The two main ball bearings of a robot reducer are preloaded by drawing their inner rings together. One ring-shaped gap decides how hard, and this part fills it.

It lies on a 90.02 mm seat, between a bearing inner ring and a 103 mm shoulder. The bearing ring's face reaches 100.5 mm. The gap is measured on each unit with the rings pressed on and no load; it is nominally 1.5 mm, and the part must exceed it by 0.04 mm. Axial force reaches about 20 kN in an emergency stop. The shoulder has two puller notches that come in to 92 mm diameter, and a claw placed there must be able to push the bearing off through this part. 10,000 a year are needed, each finished to its own unit.

Preload depends on hundredths of a millimetre, so the ring is ground to each unit's measured gap plus 0.04 mm, nominally 1.54 mm.

Its 90.6 mm bore slips over the seat. The outside is 98 mm, inside the bearing ring's 100.5 mm face. That also carries it 3 mm over each puller notch, where a claw can catch it. The face is 1,096 mm², so 20 kN gives an average of 18 MPa and plain C45 is enough without hardening.

I turn it from tube and part it off with stock for grinding. Blanked from sheet, a ring only 3.7 mm wide would leave a 90 mm disc of scrap each time.

CAD program (FreeCAD, mm):

```python
"""Main spacer."""

import FreeCAD as App
import Part
from FreeCAD import Vector

MAIN_SPACER_D, MAIN_SPACER_BORE, MAIN_SPACER_GAP = 98, 90.6, 1.5  # the gap lies behind the rear main bearing, with both rings pressed on and no load
MAIN_PRELOAD = 0.04  # by which the main spacer is ground thicker than its measured gap
MAIN_SPACER_T = MAIN_SPACER_GAP + MAIN_PRELOAD

base = Vector(0, 0, -MAIN_SPACER_T)
spacer = Part.makeCylinder(MAIN_SPACER_D / 2, MAIN_SPACER_T, base)
spacer = spacer.cut(Part.makeCylinder(MAIN_SPACER_BORE / 2, 3 * MAIN_SPACER_T, 2 * base))

result = spacer
Part.show(result)
```
